This part closes the cable opening in the side of a hung robot's base and carries its supply sockets. 300 a year, dry hall. Positions in mm from the opening's centre, x across, y up.

- Base: face 154 x 121, opening 130 x 104, M4 threads at (±67.5, ±50.5).
- In front: a plug hood, foot 130 x 88, M4 screws at (±58.5, ±37.5), taken off for service. A socket frame whose 96 x 34 body passes through at (0, -10), M3 screws at (±52, -23.5) and (±52, 3.5). A cell holder, M3 at (±33, 27).
- Behind: board pillars, M3, at (±48, 13) and (±48, 41); cable rail pillars, M5, at (±58, 8); earth bar, M4, at (-47.5, -41.5) and (11.5, -41.5).
- A lead with a plug 9.3 across corners passes at (54.5, 20.5).
- Everything metal shares the base's earth.

Parts hang on both faces, and nobody can reach a nut behind the plate once it is on the base. So the plate itself takes the threads. At 6 mm it gives even the M5 pillars one diameter of thread, and mild steel stands repeated unscrewing of the hood. It also conducts, so it ties hood, frame and earth bar to the base, but only through bare metal. Paint must therefore be kept off both faces of the plate wherever these parts touch it, and off the hood's foot and the base's face.

The outline is laser cut to the base's face, 154 x 121 mm with 11 mm corners. The socket window is 96.6 x 34.6 mm, which leaves the frame 0.3 mm a side. An 11 mm hole passes the lead's plug.

Of the screw holes, only the four for the base are clear. They are countersunk, so the heads end flush with the front. The front edge is rounded by 1.5 mm.

CAD program (build123d, mm):

```python
"""Box plate."""

from build123d import *

SIDES = (-1, 1)
NECK_W, NECK_H, NECK_CORNER = 154, 121, 11
PLATE_T, PLATE_EDGE, PLATE_SCREWS = 6, 1.5, (135, 101)
BOX_SCREWS = (117, 75)
FRAME = (96, 34, 12)
FRAME_SCREWS = (104, 27)
FRAME_AT = (0, -10)
FRAME_PLAY = 0.6
FRAME_CORNER = 2
CELL_AT = (0, 27)
HOLDER_SCREWS = 66
GROMMET_AT = (54.5, 20.5)
GROMMET_D = 11
BOARD_AT = (0, 27)
BOARD_SCREWS = (96, 28)
EARTH_BAR_AT = (-18, -41.5)
EARTH_BAR_SCREWS = 59
RAIL_AT = (0, 15)
RAIL_SCREWS = [(-58, -7), (58, -7)]
CLEAR = {3: 3.4, 4: 4.5, 5: 5.5, 6: 6.6}


def corners(width, height):
    return [(a * width / 2, b * height / 2) for a, b in ((1, 1), (-1, 1), (-1, -1), (1, -1))]


FRAME_HOLES = [(FRAME_AT[0] + x, FRAME_AT[1] + y) for x, y in corners(*FRAME_SCREWS)]
SOCKET_SCREWS = FRAME_HOLES + [(CELL_AT[0] + s * HOLDER_SCREWS / 2, CELL_AT[1]) for s in SIDES]
PILLARS = [(RAIL_AT[0] + x, RAIL_AT[1] + y) for x, y in RAIL_SCREWS]
STANDOFFS = [(BOARD_AT[0] + x, BOARD_AT[1] + y) for x, y in corners(*BOARD_SCREWS)]
BAR_SCREWS = [(EARTH_BAR_AT[0] + s * EARTH_BAR_SCREWS / 2, EARTH_BAR_AT[1]) for s in SIDES]


def frame_window():
    with BuildSketch() as window:
        with Locations(FRAME_AT):
            RectangleRounded(FRAME[0] + FRAME_PLAY, FRAME[1] + FRAME_PLAY, FRAME_CORNER)
    return window.sketch


with BuildPart() as plate:
    with BuildSketch():
        RectangleRounded(NECK_W, NECK_H, NECK_CORNER)
    extrude(amount=PLATE_T)
    fillet(plate.edges().group_by(Axis.Z)[-1], PLATE_EDGE)
    # Window for the sockets' frame; holes for box, frame, cell holder, board, earth bar, rail and the cell's lead
    extrude(frame_window(), PLATE_T, mode=Mode.SUBTRACT)
    for spots, d in ((SOCKET_SCREWS + STANDOFFS, 3), (corners(*BOX_SCREWS) + BAR_SCREWS, 4), (PILLARS, 5), ([GROMMET_AT], GROMMET_D)):
        with Locations(*spots):
            Hole(d / 2)
    with Locations((0, 0, PLATE_T)), Locations(*corners(*PLATE_SCREWS)):
        CounterSinkHole(CLEAR[4] / 2, 9 / 2, counter_sink_angle=90)

result = plate.part
```
